The elbow of a wafer robot turns on two plain deep-groove ball bearings, 20 x 32 x 7 mm, which stand 3.5 mm apart on a 19.99 mm steel post. Any play between them shows about forty times larger at the wafer.

A finished spacer, 3.50 mm high, already separates the outer rings, which are bonded into the hub. Design the one between the inner rings. Those rings are about 23.8 mm across their faces. The lower one stands on a shoulder of the post, and a part screwed onto the post's end presses the upper one down.

The elbow carries a bending moment of about 6 N m. The bearings differ slightly from set to set, and the fitter can measure them. 200 a year.

Deep-groove bearings have some clearance, and here it must go. If the inner spacer is shorter than the outer, the clamping part pulls the inner rings toward each other until the balls are loaded. The lines of contact then spread apart toward the post, which gives the pair its widest base against the 6 N m.

I make it 3.50 mm high, level with the outer one. As bearings vary, the fitter laps the spacer to suit the measured pair. Lapping only takes height off, so a spacer that started at 3.46 mm could not suit a pair that needs less than 0.04 mm: its balls would be loaded too hard. From 3.50 mm any pair that still has play can be lapped to size. Until it is lapped, the spacer leaves such a pair its play, so it doesn't go in straight from the lathe.

The bore is 20.1 mm, so it slides over the post without steering the rings. The outside is 23 mm, inside the rings' 23.8 mm faces, so it touches nothing that turns. That leaves a wall of 1.45 mm. Only the bore's edges are chamfered, by 0.2 mm.

It is turned from stainless steel 303 bar, which laps well, does not rust in the arm and hardly yields under the clamping force.

The part in CadQuery (millimetres):

```python
"""Inner spacer."""

import cadquery as cq

JOURNAL = 20
ELBOW_BEARING_ZS = (10.5, 21)

SPACER_H = ELBOW_BEARING_ZS[1] - ELBOW_BEARING_ZS[0] - 7

# level with the outer spacer; the fitter laps it down to suit the measured pair
result = (
    cq.Workplane("XY")
    .circle(23 / 2)
    .circle((JOURNAL + 0.1) / 2)
    .extrude(SPACER_H)
    .edges(cq.selectors.RadiusNthSelector(0))
    .chamfer(0.2)
)
```
